- Carries a lidar at the top of a field robot's mast, with a free view ahead and to both sides.
- Datum: the mast's axis at its sawn top. The mast is a 35 mm square steel tube, open at the end.
- The lidar stands on a round foot 98 mm across, its axis 73 mm ahead of the mast's. It weighs 1 kg.
- Three M4 screws enter the foot from below on a 70 mm circle, one of them straight ahead.
- A 6 mm lead leaves the foot downward, 30 mm behind the lidar's axis.
- Someone may lean on the lidar with 200 N.
- Rain must not run into the mast. Ten a year.

A plate on top of the mast can do two jobs: carry the lidar and close the tube. It is 4 mm S235, laser-cut and welded round the tube's end.

- In front it follows the lidar's foot with 2 mm to spare, so nothing sticks out to catch twigs.
- It narrows to 47 mm at the back, which leaves 6 mm on each side of the tube for the weld.
- A hand on the lidar's front edge presses 55.5 + 49 = 104.5 mm ahead of the tube's front wall, where the plate is about 82 mm wide: 200 × 104.5 / 218 mm³ = 96 MPa. If only the 35 mm over the tube carried it, it would be 200 × 104.5 / 93.3 mm³ = 224 MPa, still under the 235 MPa at which S235 yields.
- Three 4.5 mm holes take the screws, and a 12 mm hole passes the lead with room to bend.

CAD program (CadQuery, mm):

```python
"""Lidar shelf. The origin lies on the mast's axis, 1156 mm below its sawn top; x points to the rear and z up."""

import cadquery as cq

CLEAR = {2: 2.4, 2.5: 2.9, 3: 3.4, 4: 4.5, 5: 5.5, 6: 6.6, 8: 9, 10: 11, 12: 13.5, 16: 17.5, 20: 22}  # ISO 273 medium
MAST_X = -360
MAST = 35
MAST_TOP = 1156
SHELF_T = 4
LIDAR_X = -433
LIDAR_D = 98
LIDAR_PCD = 70

x, r = LIDAR_X - MAST_X, LIDAR_D / 2 + 2
shelf = (
    cq.Workplane("XY", origin=(0, 0, MAST_TOP))
    .polyline([
        (x - r, -r),
        (x + r - 16, -r),
        (MAST / 2, -MAST / 2 - 6),
        (MAST / 2, MAST / 2 + 6),
        (x + r - 16, r),
        (x - r, r),
    ])
    .close()
    .extrude(SHELF_T)
)
shelf = shelf.edges(
    cq.selectors.BoxSelector(
        (x + r - 17, -r - 1, MAST_TOP + 1),
        (x + r - 15, r + 1, MAST_TOP + SHELF_T - 1),
    )
).fillet(20)
shelf = shelf.edges("|Z and <X").fillet(r - 1)
shelf = (
    shelf.faces(">Z")
    .workplane(origin=(x, 0, MAST_TOP + SHELF_T))
    .polarArray(LIDAR_PCD / 2, 60, 360, 3)
    .hole(CLEAR[4])
    .faces(">Z")
    .workplane(origin=(x, 0, MAST_TOP + SHELF_T))
    .pushPoints([(30, 0)])
    .hole(2 * 6)  # the lidar's lead
)

result = shelf
```
